A two-litre conical flask, 160 mm across near its base and about 1.5 kg with medium, has to be pushed straight down into a holder on a shaking platform and stay there under 33 N of sideways force that turns with the orbit. The holder is fixed by four M5 screws on a 50 x 65 mm rectangle, through a loose floor disc 110 mm across and 3 mm thick that lies inside it under the glass. A garter spring, 5 mm thick and 385 mm long when free, will be hooked round its upper part to draw it against the flask. Spills and 70% ethanol are routine, and 800 holders are needed a year.

The flask must pass an opening narrower than itself and then be gripped above its widest part, so the clamp has to spring. It is one piece of 0.6 mm hard 301 stainless: a flat disc with five fingers, each 30 mm wide, cut by laser and bent up.

Each finger leans out to clear the flask's belly, then in over its cone. The lips leave 128 mm, so the 160 mm belly pushes each finger out by 16 mm. Taken as a strip 87 mm high, that gives 1.5 x 193,000 x 0.6 x 16 / 87² = 370 MPa, which hard 301 stands again and again.

The tip folds back outward and down. This gives the glass a round edge to slide over, and the fold is the hook that the garter spring lies in. Bends have a 2.6 mm inside radius, over four thicknesses, because hard strip cracks when bent tighter.

The part in OpenSCAD (millimetres):

```openscad
// Large clamp.

$fn = 180;

clear = 5.5;  // hole for each screw
grid = [25, 32.5];
fingers = 5;
w = 30;
t = 0.6;
r = 2.6;
base = 56;
finger = [[0, 0], [62, 0], [83, 22], [62, 95], [73, 84.5]];
sides = [-1, 1];
large_holes = [for (a = sides, b = sides) [a * grid.x, b * grid.y]];
reach = 8;

function left(a, b) = [a.y - b.y, b.x - a.x] / norm(b - a);

function turned(v, angle) =
    [v.x * cos(angle) - v.y * sin(angle), v.x * sin(angle) + v.y * cos(angle)];

// Arc round corner p, between lines whose left normals are a and b, at depth h in the sheet.
function bend(p, a, b, t, r, h) =
    let (
        turn = atan2(cross(a, b), a * b),
        q = turn > 0 ? -(r + t) : r,
        middle = p - (a + b) * q / (1 + a * b),
        n = ceil($fn * abs(turn) / 360)
    )
    [for (i = [0 : n]) middle + turned(a, turn * i / n) * (q + h)];

// Line through corners with its bends, at depth h in the sheet.
function face(corners, t, r, h) =
    let (
        last = len(corners) - 1,
        lefts = [for (i = [0 : last - 1]) left(corners[i], corners[i + 1])]
    )
    concat(
        [corners[0] + lefts[0] * h],
        [for (i = [1 : last - 1]) each bend(corners[i], lefts[i - 1], lefts[i], t, r, h)],
        [corners[last] + lefts[last - 1] * h]
    );

// Bent sheet that lies to the left of the line through corners, w wide about the XZ plane.
module folded(w, corners, t, r) {
    other = face(corners, t, r, t);
    rotate([90, 0, 0])
        linear_extrude(w, center = true)
            polygon(concat(
                face(corners, t, r, 0),
                [for (i = [len(other) - 1 : -1 : 0]) other[i]]
            ));
}

module holes(points, d) {
    for (p = points)
        translate(p)
            cylinder(h = 2 * reach, d = d, center = true);
}

module clamp() {
    difference() {
        union() {
            cylinder(h = t, r = base);
            for (i = [0 : fingers - 1])
                rotate(45 + i * 360 / fingers)
                    folded(w, finger, t, r);
        }
        holes(large_holes, clear);
    }
}

clamp();
```
